The reclining back of a wheelchair turns on a plate at each rear corner of the seat frame. With the hinge axis as datum, a 40 x 25 mm cross tube ends on the plate's inner face, its middle 48 mm ahead and its top 104 mm below; a 40 mm square side tube butts against the plate's front 114 mm ahead, also with its top 104 mm below; and an M6 screw holds the seat rail to the outer face 95 mm ahead and 116 mm below. The hinge pin needs a seat for its 12 mm spigot, 5.5 mm long, drawn home by a nut behind, and brings up to 2.3 kN, which can act horizontally; 4,000 a year, outdoors.

The pin's spigot sets the thickness: it is 5.5 mm long, and a 6 mm plate lets the nut behind pull it tight without bottoming. The bearing pressure is 2,300/(12 x 5.5) = 35 MPa.

Horizontal force acts 104 mm above the cross tube, so the plate bends with 239 N m there. It is over 75 mm wide at that height, which keeps the stress below 43 MPa in S355. Around the hinge it can narrow to 36 mm, since the lever is short.

Laser cutting makes the curved outline at no extra step: a broad foot along both tubes, sweeping up and back to the hinge. The front edge is taller than the side tube, so the weld can follow the tube's full height. On the outer face it is ground flush, as the seat rail lies across it. The 12 mm seat is reamed, because it carries the pin's shear. The rail's screw has a plain 6.6 mm hole.

The model, in FreeCAD:

```python
"""Hinge plate. X points forward and Z up; the hinge axis lies at x = 22, z = 157."""

import math
import FreeCAD as App
import Part
from FreeCAD import Vector

Y = Vector(0, 1, 0)
DECK = 53
SIDE_TUBE_X = (136, 549)
RAIL_SCREWS = (117, 317, 517)
RAIL_SCREW_Z = 41
BACK_HINGE = (22, 157)
HINGE_PLATE_T = 6


def outline(points):
    """A face on XZ through corners (x, z) or (x, z, radius)."""
    spots, ends = [Vector(p[0], 0, p[1]) for p in points], []
    for k, (spot, p) in enumerate(zip(spots, points)):
        if len(p) < 3:
            ends.append((spot,))
            continue
        after = (k + 1) % len(spots)
        back, on = spots[k - 1] - spot, spots[after] - spot
        half = back.getAngle(on) / 2
        room = [v.Length * (0.49 if len(q) > 2 else 0.98) for v, q in ((back, points[k - 1]), (on, points[after]))]
        run = min(p[2] / math.tan(half), *room)
        back.normalize()
        on.normalize()
        middle = (back + on).normalize() * (run * (1 - math.sin(half)) / math.cos(half))
        ends.append((spot + back * run, spot + middle, spot + on * run))
    edges = []
    for here, there in zip(ends, ends[1:] + ends[:1]):
        if len(here) > 1:
            edges.append(Part.Arc(*here).toShape())
        edges.append(Part.LineSegment(here[-1], there[0]).toShape())
    return Part.Face(Part.Wire(edges))


def flat_plate(points, thick, drilled=()):
    """A plate in the side view, from y = 0, with holes (diameter, places)."""
    plate = outline(points).extrude(Y * thick)
    for d, places in drilled:
        for x, z in places:
            plate = plate.cut(Part.makeCylinder(d / 2, thick + 2, Vector(x, -1, z), Y))
    return plate


SPIGOT_D = 12

front = SIDE_TUBE_X[0]
points = [(front, DECK + 2), (front, -12, 10), (80, -24, 60), (10, 15, 80), (-32, 62, 60), (-48, 105, 10), (-30, 118, 10), (-28, 138, 10), (4, 142, 5), (4, 176, 17), (40, 176, 17), (38, 100, 30), (52, DECK + 4, 30)]

result = flat_plate(points, HINGE_PLATE_T, [(SPIGOT_D, [BACK_HINGE]), (6.6, [(RAIL_SCREWS[0], RAIL_SCREW_Z)])])
Part.show(result)
```
